Three litter bins stand in shallow cradles above a drip tray, and two of these carry the cradles, one along each side.

Heights are from the tray's flat ledge, lengths from its middle. The cradles, of 1 mm stainless sheet, are welded on top of this part, and their undersides lie at 30 mm. They are 248 mm wide, centred at 0 and 280 mm either way, and each puts 65 N on this part. Under the ledge runs a steel rail 30 mm wide, with M4 threads 140 mm either side of the middle and 15 mm from the rail's inner edge. The tray is 826 mm long inside.

Spilt drinks land on the ledge. They must run inward past this part to the tray's gutter, and a cloth must reach everywhere. Yearly need: 20.

An open Z of 2 mm stainless sheet, laser-cut and folded, resists sugary and acid drinks and has no hollow that a cloth can't reach. It is 810 mm long and 30 mm high. The top flange points inward under the cradles and the foot outward over the rail.

The lower 10 mm is cut away except at four feet, each 40 mm wide. Liquid runs through the gaps, which are 205 and 240 mm long. The two inner feet stand at 140 mm from the middle and have 4.5 mm holes for the M4 screws.

Over the widest gap a cradle's 65 N bends the remaining 20 mm of height with about 2 N m. That is roughly 10 MPa, so 2 mm is ample.

The model, in CadQuery:

```python
"""Bearer. An open section on four feet: liquid runs under it, and a cloth reaches all of it."""

import cadquery as cq

SIDES = (-1, 1)
TUBE = 30
FRAME_Y = 215
STEEL_T = 2
TRAY_SCREW_X = 140
BEARER = (810, 30)
BEARER_FLANGE = 18
BEARER_FOOT = (40, 26)
BEARER_FOOT_XS = (TRAY_SCREW_X, 385)
CLEAR = {3: 3.4, 4: 4.5, 5: 5.5, 6: 6.6, 8: 9, 10: 11}


def edge_at(y, z):
    """The long edge that runs through this y and z."""
    return cq.selectors.NearestToPointSelector((0, y, z))


(length, height), (foot_w, foot_l), web = BEARER, BEARER_FOOT, FRAME_Y - TUBE / 2
feet = sorted(end * x for end in SIDES for x in BEARER_FOOT_XS)

bearer = (
    cq.Workplane("YZ")
    .polyline([
        (web - BEARER_FLANGE, height - STEEL_T),
        (web, height - STEEL_T),
        (web, 0),
        (web + foot_l, 0),
        (web + foot_l, STEEL_T),
        (web + STEEL_T, STEEL_T),
        (web + STEEL_T, height),
        (web - BEARER_FLANGE, height),
    ])
    .close()
    .extrude(length / 2, both=True)
    # inside of the two bends, then the outside
    .edges(edge_at(web, height - STEEL_T) + edge_at(web + STEEL_T, STEEL_T))
    .fillet(STEEL_T)
    .edges(edge_at(web + STEEL_T, height) + edge_at(web, 0))
    .fillet(2 * STEEL_T)
)

# gaps between the feet
for a, b in zip(feet, feet[1:]):
    gap = cq.Workplane("XY").box(b - a - foot_w, foot_l, 10, centered=(True, False, False))
    bearer = bearer.cut(gap.translate(((a + b) / 2, web, 0)))

# tray screws
bearer = bearer.cut(
    cq.Workplane("XY")
    .pushPoints([(side * TRAY_SCREW_X, FRAME_Y) for side in SIDES])
    .circle(CLEAR[4] / 2)
    .extrude(STEEL_T)
)

result = bearer
```
